- Covers one half of an oiling hole above a drive chain, and keeps mud and twigs out.
- The hole is 36 mm across, in a flat steel plate 4 mm thick and 70 mm wide. Its centre is the datum; y runs along the plate.
- One M4 thread in the plate, at y = 30 mm, is all there is to hold the piece.
- The cover of the hole's other half has a straight edge at y = -0.5 mm, across the plate. It too is held by one M4 screw, at y = -30 mm.
- The piece must not swing open on its one screw when the vehicle shakes.
- It is opened outdoors with a hex key, often with gloves on.
- Needed: 8,000 a year.

One screw can't stop a plate from turning, so the neighbouring cover has to. I give this one a straight edge at y = 0.5 mm, leaving a 1 mm seam. It is 60 mm wide, so a corner 30 mm off the screw's line meets the other cover after about two degrees of turn. If that cover's screw is loose too, it gives way and both turn together, until their edges jam, at 13 degrees at most: the screws are 60 mm apart, the play in the two screw holes adds 0.5 mm, each edge is 29.5 mm from the middle of its hole, and 60.5 cos 12.8° = 59. Even then the hole stays covered. No second screw or pin is needed.

The piece is 60 x 37.5 mm and overlaps the hole by 12 mm at each side. It stays within the 70 mm plate. The seam is the only gap left.

It is 3 mm S235, laser cut, with a 4.5 mm hole for the M4 screw. That is stiff enough to lie flat when pulled down near one end. Corners are rounded by 1.5 mm and the edges tumbled, since people handle it.

The part in CadQuery (millimetres):

```python
"""Chain hatch."""

import cadquery as cq

CLEAR = {3: 3.4, 4: 4.5, 5: 5.5, 6: 6.6, 8: 9, 10: 11, 12: 13}  # clearance holes
HATCH = (60, 76, 3)
HATCH_SEAM = 1
HATCH_SCREWS = 60

hatch = (
    cq.Workplane("XY", origin=(0, (HATCH[1] + HATCH_SEAM) / 4, 0))
    .box(HATCH[0], (HATCH[1] - HATCH_SEAM) / 2, HATCH[2], centered=(True, True, False))
    .edges("|Z")
    .fillet(HATCH[2] / 2)
    .faces(">Z")
    .workplane(origin=(0, HATCH_SCREWS / 2, 0))
    .hole(CLEAR[4])
)

result = hatch
```
